Please design the carrier of a floating disc brake that parks a lifting arm's slew axis.

The datum is the pad's axis, 103 mm from the slew axis, with x pointing outward. The carrier's lower face lies 4.5 mm above the disc.
- Spring cylinder: 118 mm square, four M8 screws on an 89 mm square, 4,000 N.
- Moving shoe: 40 mm in diameter. It slides in the carrier and leaves 1,600 N of drag there.
- Opposite jaw: hangs from two M10 bolts at x 68, y ±20.
- Two upright guide pins at x -21, y ±110, in bushes of 14 mm outside diameter. The whole brake floats on them.

The turret's cheeks leave 270 mm across. Its rear wall crosses just outside the pad's axis, with an opening 160 mm wide. Indoors, dusty. 60 a year.

All the interfaces lie square to one face, so a flat plate does the job: S355, laser cut, drilled in a jig and zinc plated. The shoe's 40 mm bore and the two 14 mm bush seats are cut undersize, reamed to H7, and plugged during plating.

Thickness follows from the jaw. Its bolts bring 4,000 N x 68 mm = 272 N m into the plate. At the bolt line the plate is 106 mm wide, less two 11 mm holes. With 15 mm thickness the section modulus is 84 x 15² / 6 = 3,150 mm3, and the stress 86 MPa.

The same 15 mm guides the shoe in a 40 mm bore, so the cylinder's rod only pushes. The bore's mouth is chamfered by 0.5 mm.

A cross strip, 24 mm wide and 244 mm long, reaches the two guide bushes between the cheeks. The part that passes the rear wall is 120 mm wide and narrows to 72 mm at the jaw. The cylinder's M8 threads are cut straight into the plate.

The part in build123d (millimetres):

```python
"""Slew brake plate."""

from collections import namedtuple
from build123d import *

CLEAR = {4: 4.5, 5: 5.5, 6: 6.6, 8: 9, 10: 11, 12: 13.5, 16: 17.5, 20: 20.5, 22: 22.5}
Caliper = namedtuple("Caliper", "bore body_w body_h pitch screw rod_d stud pad_d inset plate_t width inner outer bolt_x port_angle clamp")
MAIN_CALIPER = Caliper(110, 118, 77, 89, 8, 25, 12, 40, 22, 15, 120, -57, 90, 68, 180, 4000)  # screw pattern of ISO 21287, size 100
JAW_W = 72
BRAKE_BOLT_PITCH = 40
PILLAR_X = -21
PILLAR_Y = 110
PILLAR_D = 20
GUIDE_SEAT = 14
PILLARS = [(PILLAR_X, PILLAR_Y), (PILLAR_X, -PILLAR_Y)]
SIDES = (1, -1)
DOWN = (Align.CENTER, Align.CENTER, Align.MAX)


def square(w, h=None):
    return [(i * w / 2, j * (h or w) / 2) for i in SIDES for j in SIDES]


def level(points, z):
    return [Pos(x, y, z) for x, y in points]


def brake_bolts(caliper):
    return [(caliper.bolt_x, s * BRAKE_BOLT_PITCH / 2) for s in SIDES]


GROUND = Location()


def outline(corners, plane=Plane.XY):
    """A sketch through corners (x, y) or (x, y, radius)."""
    points = [corner[:2] for corner in corners]
    clockwise = sum(a[0] * b[1] - b[0] * a[1] for a, b in zip(points, points[1:] + points[:1])) < 0
    with BuildSketch(plane) as sketch:
        Polygon(*(points[::-1] if clockwise else points), align=None)
        for x, y, radius in (corner for corner in corners if len(corner) == 3):
            fillet(sketch.vertices().sort_by_distance((x, y, 0))[0], radius)
    return sketch.sketch


def symmetric(side, plane=Plane.XY):
    """A sketch through the corners of one side and their mirror images about x."""
    return outline(side + [(x, -y, *radius) for x, y, *radius in side[::-1]], plane)


def oblong(x0, y0, x1, y1, radius=0, plane=Plane.XY):
    return outline([(x, y, radius) if radius else (x, y) for x, y in ((x0, y0), (x1, y0), (x1, y1), (x0, y1))], plane)


def centred(w, h, radius=0, plane=Plane.XY):
    return oblong(-w / 2, -h / 2, w / 2, h / 2, radius, plane)


def holes(d, places, depth=None):
    """Plain holes: through all, or flat-bottomed to a depth under each place."""
    with Locations(*places):
        if depth:
            Cylinder(d / 2, depth, align=DOWN, mode=Mode.SUBTRACT)
        else:
            Hole(d / 2)


def brake_holes(caliper, place):
    """The shoe's bore, and the holes that fix a brake's jaw and cylinder."""
    with Locations(place * Pos(0, 0, caliper.plate_t)):
        CounterSinkHole(caliper.pad_d / 2, caliper.pad_d / 2 + 0.5, counter_sink_angle=90)
    holes(CLEAR[10], [place * spot for spot in level(brake_bolts(caliper), 0)])
    holes(caliper.screw, [place * spot for spot in level(square(caliper.pitch), 0)])


def brake_ear(caliper, place=GROUND, neck=0):
    """The plate that carries a brake's cylinder and jaw, drawn out inward by neck."""
    side = [(caliper.inner - neck, caliper.width / 2), (caliper.body_w / 2, caliper.width / 2, 10), (caliper.outer, JAW_W / 2, 8)]
    extrude(symmetric(side, Plane(place)), caliper.plate_t)
    brake_holes(caliper, place)


width = PILLAR_D + 4
with BuildPart() as piece:
    extrude(centred(width, 2 * PILLAR_Y + width, 10, Plane((PILLAR_X, 0, 0))), MAIN_CALIPER.plate_t)
    brake_ear(MAIN_CALIPER)
    holes(GUIDE_SEAT, PILLARS)

result = piece.part
```
